- Upright shaft that drives a mower's blade bar from a belt pulley.
- Datum: the blade bar's top face; heights upward.
- Bar: 8 mm thick, with a 20.3 mm centre hole and two 10.5 mm holes 48 mm apart.
- Two 6205 bearings (25 mm bore, 15 mm wide): from 18 to 33 and from 57 to 72 mm.
- Their housing is 68 mm across. Its lower face is at 14 mm, with a 44 mm opening that grass must not enter.
- Pulley: 25 mm bore, 8 × 7 key, from 83 to 117 mm. A cap with an 11.5 mm hole clamps it down from above.
- Two loose spacers on the shaft, 25.25 mm in bore, pass the clamping force down: from 72 to 83 mm between pulley and upper bearing, and from 33 to 57 mm between the bearings' inner rings.
- Loads: 17 N m at 3200 rpm. If one blade is lost, 2.1 kN sideways, 11 mm below the datum.
- Wet grass and stone strikes.
- 600 a year.

The bearings set the diameter, and the lost blade is its hardest test. The 2.1 kN acts 36.5 mm below the middle of the lower bearing: 77 N m, or 50 MPa in a 25 mm shaft. C45 carries that with ample reserve for stone strikes.

A 70 mm flange, 12 mm thick, drives the bar through two tapped M10 holes, and a 20 mm pilot centres it. The flange is wider than the housing and runs 2 mm below it, which shields the opening from grass. A 32 mm shoulder above it seats the lower bearing.

The shaft ends at 116 mm, 1 mm below the pulley's top, so the cap presses on the pulley. The end is tapped M10. Above the bearings the shaft is 0.04 mm thinner, and the pulley slides on easily.

It is turned from a billet, then the key seat is milled.

The part in CadQuery (millimetres):

```python
"""Spindle. Its flange drives the blade bar and keeps grass out of the housing."""

import math
import cadquery as cq

SIDES = (-1, 1)  # left, right


def tan(a): return math.tan(math.radians(a))


SHAFT_D = 25
KEY_W = 8
KEY_H = 7
KEY_L = 25
KEY_SUNK = 4
CUT_Z = 100
TRAY_Z = 185
GROOVE_Z, RIM_W = (205, 221, 237), 18
PULLEY_Z = GROOVE_Z[0] - RIM_W / 2
BLADE_PULLEY_L = GROOVE_Z[1] + RIM_W / 2 - PULLEY_Z
BLADE_T = 4
BAR_Z = CUT_Z + BLADE_T + 1
BAR_T = 8
BAR_BOLTS = 48
PILOT_D = 20
SPINDLE_Z = BAR_Z + BAR_T
SPINDLE_FLANGE = 12
HOUSING_Z = 127
HOUSING_LIP = 4
LOW_BEARING_Z = HOUSING_Z + HOUSING_LIP
SPINDLE_TOP = PULLEY_Z + BLADE_PULLEY_L - 1


def turned(outside, inside):
    """Round piece from its outer and inner profiles, (diameter, z) with z rising."""
    points = [(d / 2, z) for d, z in outside + inside[::-1]]
    return cq.Workplane("XZ").polyline(points).close().revolve(360, (0, 0, 0), (0, 1, 0))


def chamfered(d, z0, z1, c=0.5):
    """Profile of a plain diameter with both ends chamfered; c < 0 for a bore."""
    return [(d - 2 * c, z0), (d, z0 + abs(c)), (d, z1 - abs(c)), (d - 2 * c, z1)]


END_THREAD, END_DRILL, END_DEPTH = 21, 8.5, 27  # M10 in a shaft's end


def end_tap(z):
    """Inner profile of the M10 hole in the end of a shaft, from the drill's point to the mouth at z."""
    return [(d, z - deep) for d, deep in [(0, END_DEPTH + END_DRILL / 2 / tan(59)), (END_DRILL, END_DEPTH), (END_DRILL, END_THREAD), (10, END_THREAD),
                                          (10, 0)]]


SPINDLE_L, SPINDLE_KEY_Z = SPINDLE_TOP - SPINDLE_Z, PULLEY_Z + BLADE_PULLEY_L / 2 - 1 - SPINDLE_Z
SPINDLE_OUT = [(PILOT_D - 1, -6), (PILOT_D, -5.5), (PILOT_D, 0), *chamfered(70, 0, SPINDLE_FLANGE), (32, SPINDLE_FLANGE), (32, LOW_BEARING_Z - SPINDLE_Z),
               (SHAFT_D, LOW_BEARING_Z - SPINDLE_Z),
               (SHAFT_D, TRAY_Z - SPINDLE_Z + 1), (SHAFT_D - 0.04, TRAY_Z - SPINDLE_Z + 2), (SHAFT_D - 0.04, SPINDLE_L - 1), (SHAFT_D - 2, SPINDLE_L)]
BAR_SCREWS = [(s * BAR_BOLTS / 2, 0) for s in SIDES]


def key_shape(z, w=KEY_W, length=KEY_L, sunk=SHAFT_D / 2 - KEY_SUNK):
    """Floor of a round-ended key seat on the +x side of a shaft along z."""
    return cq.Workplane(cq.Plane((sunk, 0, z), (0, 0, 1), (1, 0, 0))).slot2D(length, w)


result = (
    turned(SPINDLE_OUT, [(0, -6)] + end_tap(SPINDLE_L))
    .cut(key_shape(SPINDLE_KEY_Z).extrude(KEY_H))
    .cut(cq.Workplane("XY").pushPoints(BAR_SCREWS).circle(10 / 2).extrude(SPINDLE_FLANGE))
)
```
